We need a replaceable gripping face for the jaws of a sprue gripper, 6,000 a year. It touches plastic sprues of 3 to 9 mm, up to 120 °C and still soft, which lie across it. The jaw presses with up to 60 N at mid-length, and the sprue may pull with 12 N in any direction.

Take the rear end of the jaw's seat as datum. The seat is flat, 27.6 long and 7.4 wide, and the pad may overhang the front by 1 mm. Three 2.7 mm holes, countersunk on the seat side, lie 3.5, 14 and 24.5 from the datum. They pass through a 2.3 mm web into a groove 4.6 wide in the jaw's back, 7 deep at the rear hole and 0.8 at the front one. When the gripper shuts on nothing, the pads meet and stop the jaws; the two seats must then be parallel and 5 mm apart.

It has to go on with hand tools and stay on without glue.

Heat and soft plastic point to silicone, transfer moulded in one piece with its fastenings.

The pad is 2.5 mm thick, half the gap between the seats, and 28 × 7.4 mm to cover its seat. Nine shallow flutes, 0.25 deep at 2.4 mm pitch, leave ribs across it, parallel to the sprue, against slipping along the jaw. Both ends are bevelled by 0.4 mm over 2 mm.

Three studs of 2.6 mm hold it. Their 3.5 mm heads squeeze through the 2.7 mm holes and spring out in the groove; the front one stands 1 mm out of the jaw's back. The necks are 2.1 mm long for a 2.3 mm web, so they stay stretched and draw the pad onto its seat.

A finger can't push such a soft head through its hole. Each one is therefore moulded with a tail, 1.6 mm thick and 14 long, to pull it through from behind. The tail is then snipped off.

The part in OpenSCAD (millimetres):

```openscad
// Pad. The back lies on z = 0, with the studs above and the ribbed face below. X runs along the jaw from the pad's middle; the seat's rear end, the datum, is at x = -14.
// It is moulded with tails 14 long (tail_l = 14), and drawn here without them.

$fn = 96;
eps = 0.01;

WEB_T = 2.3;  // between the groove and the pad
PAD_L = 28;
PAD_T = 2.5;
PAD_W = 7.4;
PAD_BEVEL = [2, 0.4];  // length and depth, at both ends
RIB_PITCH = 2.4;
FLUTES = 9;  // between the ribs
FLUTE_R = 0.8;
FLUTE_DEPTH = 0.25;
STUDS = 3;
STUD_PITCH = 10.5;
STUD_HOLE_D = 2.7;
STUD_D = STUD_HOLE_D - 0.1;
STUD_HEAD_D = 3.5;
STUD_HEAD_L = 1.8;
STUD_L = WEB_T - 0.2;  // stretched when fitted, so that it draws the pad onto its seat
PULL_D = 1.6;  // a moulded tail on each head draws it through the jaw, and is then snipped off

tail_l = 0;

// A barbed stud whose head runs out into the pull tail.
module pad_stud(tail_l) {
    top = STUD_L + STUD_HEAD_L;
    inset = (STUD_HEAD_D - PULL_D) / 2;
    head_r = (inset ^ 2 + STUD_HEAD_L ^ 2) / (2 * inset);  // upright where it leaves the barb
    head_a = asin(STUD_HEAD_L / head_r);
    steps = 24;

    rotate_extrude()
        polygon(concat(
            [[0, -eps], [STUD_D / 2, -eps], [STUD_D / 2, STUD_L]],
            [for (i = [0:steps])
                let (a = head_a * i / steps)
                [STUD_HEAD_D / 2 - head_r + head_r * cos(a), STUD_L + head_r * sin(a)]],
            [[0, top]]
        ));
    if (tail_l > 0)
        translate([0, 0, top - eps])
            cylinder(d = PULL_D, h = tail_l + eps);
}

module pad_profile() {
    end = PAD_L / 2;
    bevel_l = PAD_BEVEL[0];
    bevel_t = PAD_BEVEL[1];

    difference() {
        polygon([
            [-end, 0], [-end, bevel_t - PAD_T], [bevel_l - end, -PAD_T],
            [end - bevel_l, -PAD_T], [end, bevel_t - PAD_T], [end, 0]
        ]);
        for (i = [0:FLUTES - 1])
            translate([(i - (FLUTES - 1) / 2) * RIB_PITCH, FLUTE_DEPTH - PAD_T - FLUTE_R])
                circle(FLUTE_R);
    }
}

union() {
    rotate([90, 0, 0])
        linear_extrude(PAD_W, center = true)
            pad_profile();
    for (i = [0:STUDS - 1])
        translate([(i - (STUDS - 1) / 2) * STUD_PITCH, 0, 0])
            pad_stud(tail_l);
}
```
